A vacuum gripper has an aluminium beam with a flat bar crossing under it near each end. Each bar carries two suction cups. This part sits between beam and bar and holds them square.

- Beam: 45 mm wide, with a T-slot along the middle of its underside. The slot's lip is 5 mm thick and its floor 14.5 mm deep.
- Bar: 40 mm wide and 8 mm thick, at right angles to the beam.
- Two M8 x 35 screws, 22 mm apart along the beam, pass up through the bar into slot nuts.
- The cups sit up to 215 mm either side of the beam's centre. In the worst case one cup carries 147 N alone.
- Users slide the bars along the beam to suit the panel.
- 400 a year.

A single loaded cup tries to tip the bar about the beam's far edge with 147 N x (0.215 + 0.022) m = 35 N m. The block therefore spans the beam's full 45 mm width. The screws then pull about 22 mm from the tipping edge, and share 35 / 0.022 = 1.6 kN, about 800 N each.

Along the beam it is 44 mm long, so the 40 mm bar rests on it over its whole width.

It is 18 mm thick. With the 8 mm bar, an M8 x 35 screw stands 9 mm into the slot, which grips the nut and stops 5.5 mm short of the slot's floor.

I saw it from 6061-T6 flat bar and drill two 9 mm holes. Loosening the two screws frees the bar to slide. Aluminium keeps the weight at the end of the arm down.

The model, in FreeCAD:

```python
"""Bar clamp."""

import FreeCAD as App
import Part
from FreeCAD import Vector

CLEAR = {5: 5.5, 6: 6.6, 8: 9, 10: 11, 12: 13.5, 20: 22}  # clearance holes, ISO 273
BAR_SCREWS = (-11, 11)
CLAMP = (45, 44, 18)

length, width, height = CLAMP
clamp = Part.makeBox(length, width, height, Vector(-length / 2, -width / 2, 0))
holes = [Part.makeCylinder(CLEAR[8] / 2, height + 2, Vector(0, y, -1)) for y in BAR_SCREWS]

result = clamp.cut(holes)
Part.show(result)
```
